On a tractor's steered front axle, this body turns about an upright kingpin and carries the wheel's stub axle. Datum: where the two axes cross.

- Kingpin: 24.98 mm thick. It passes through this part and through the stub axle.
- The part turns between thrust faces 68 mm above and below, and needs a little play.
- Stub axle: shank 56.06 mm thick, reaching 35 mm to either side of the kingpin's axis, with a 70 mm shoulder at its outer end.
- An M10 × 50 screw from the front goes into a threaded cross hole in the kingpin and holds it.
- A steering arm is welded on behind, and a 25 mm thick brake bracket, 116 mm high, in front.
- The axle beam begins 62 mm inboard of the kingpin; the part swings past it by up to 45°.
- Worst wheel load: 28 kN, 110 mm outboard of the kingpin.
- Outdoors; 120 a year.

The neighbours ask for flat faces above, below, in front and behind, and two crossing bores. A plain block does that, so I saw it from 90 × 70 mm flat bar. S355 welds well to arm and bracket.

Its ends are ground to 135.2 mm, which leaves 0.4 mm at each thrust face. The corners swing at 57 mm radius and pass the beam 5 mm away.

The 70 mm depth supports the whole shank and puts the outer face against its shoulder. The bore is 56 mm, so the stub axle shrinks in with 0.06 mm of grip; a 1 mm lead-in starts it. The wheel's 28 kN × 110 mm presses the bore's edges with about 74 MPa, roughly what the shrink fit gives. There is no reserve in the grip, but the kingpin through both parts limits any creep.

The front face is 45 mm out, so the screw has 17.5 mm of thread in the kingpin. Kingpin hole and bore are finished after welding, which would distort them.

The model, in CadQuery:

```python
"""Knuckle, lying on its side: x points ahead, y runs along the upright kingpin, and z points outward along the stub axle."""

import cadquery as cq

LEAD_IN = 1
KINGPIN_D = 25
BEAM_TOP = 72
KNUCKLE_X = 45
KNUCKLE_V = 35
THRUST_T = 4
STUB_SEAT_D = 56

CLEARANCE = {3: 3.4, 4: 4.5, 5: 5.5, 6: 6.6, 8: 9, 10: 11, 12: 13.5, 14: 15.5, 16: 17.5, 18: 20, 20: 22}

KNUCKLE_HALF = BEAM_TOP - THRUST_T - 0.4


def knuckle_blank():
    return (
        cq.Workplane("XY")
        .box(2 * KNUCKLE_X, 2 * KNUCKLE_HALF, 2 * KNUCKLE_V)
        .faces(">Y").workplane(origin=(0, 0, 0)).hole(KINGPIN_D)
        .faces(">X").workplane(origin=(0, 0, 0)).hole(CLEARANCE[10], KNUCKLE_X)
    )


knuckle = (
    knuckle_blank()
    .faces(">Z").workplane(origin=(0, 0, 0)).hole(STUB_SEAT_D)
    .faces(">Z").edges("%CIRCLE").chamfer(LEAD_IN)
)

result = knuckle
```
